We need the rotor for a small waterjet. At 12,000 rpm it has to move 5.8 litres a second and push with 55 N, from a shaft torque of 0.49 N m. 80 a year.

It runs in a bronze liner of 40.4 mm bore and turns clockwise, seen from behind. Take the shaft's shoulder as zero and measure aft. The shaft is 8 mm ahead of the shoulder and 5.98 mm behind it. A 2 mm cross pin, 14 mm long, sits at 2.5 mm and carries the torque. An M6 thread begins at 17 mm for a nut 7 mm high. At 32 mm a fixed hub of 16 mm diameter begins, and nut and rotor must stay clear of it. Thrust pushes the rotor forward, onto the shoulder.

The water brings sand, bits of weed and some salt. The rotor must come off the shaft for replacement.

Sand and salt at this speed call for 316 stainless. I turn the blank and ream its bore, then mill the blades.

- Diameter: 40.0 mm, a 0.2 mm gap to the liner. A wider gap leaks pressure; a tighter one risks rubbing.
- Hub: 16 mm, in line with the fixed hub behind it, and 20 mm long, so the nut ends at 27 mm, 5 mm clear.
- Blades: three, right-handed to drive the water aft, with 45 mm pitch. At 200 turns a second that is 9 m/s of advance, against 5.4 m/s of flow through the ring between hub and liner. The difference is what builds pressure.
- Milling access: each blade is 10 mm long and covers 96 of its 120 degrees. Seen along the axis there are open gaps, so the cutter can work from both sides.

A slot 2.2 mm wide and 4 mm deep across the front face drops over the pin. It takes the torque, and once the nut is off the rotor slides free. The pump's output still has to be measured.

The part in CadQuery (millimetres):

```python
"""Impeller."""

import math

import cadquery as cq

PUMP_BORE = 40.4
TIP_GAP = 0.2
HUB_D = 16
HUB_L = 20
BLADES = 3
BLADE_PITCH = 45
BLADE_H = 10
BLADE_ARC = 16
IMPELLER_D = PUMP_BORE - 2 * TIP_GAP
PIN_SLOT_W = 2.2
PIN_SLOT_H = 4
SEAT_D = 6


def polar(radius, angle):
    """The point at a radius and an angle in degrees."""
    return radius * math.cos(math.radians(angle)), radius * math.sin(math.radians(angle))


inner, outer = HUB_D / 2 - 1, IMPELLER_D / 2
blade = (
    cq.Workplane("XY", origin=(0, 0, (HUB_L - BLADE_H) / 2))
    .moveTo(inner, 0)
    .lineTo(outer, 0)
    .threePointArc(polar(outer, BLADE_ARC / 2), polar(outer, BLADE_ARC))
    .lineTo(*polar(inner, BLADE_ARC))
    .threePointArc(polar(inner, BLADE_ARC / 2), (inner, 0))
    .close()
    .twistExtrude(BLADE_H, 360 * BLADE_H / BLADE_PITCH)
)

impeller = cq.Workplane("XY").circle(HUB_D / 2).extrude(HUB_L).edges("%CIRCLE").chamfer(1)
for i in range(BLADES):
    impeller = impeller.union(blade.rotate((0, 0, 0), (0, 0, 1), i * 360 / BLADES))

seat = cq.Workplane("XY").circle(SEAT_D / 2).extrude(HUB_L)
pin_slot = cq.Workplane("XY").box(HUB_D + 2, PIN_SLOT_W, PIN_SLOT_H, centered=(True, True, False))

result = impeller.cut(seat).cut(pin_slot)
```
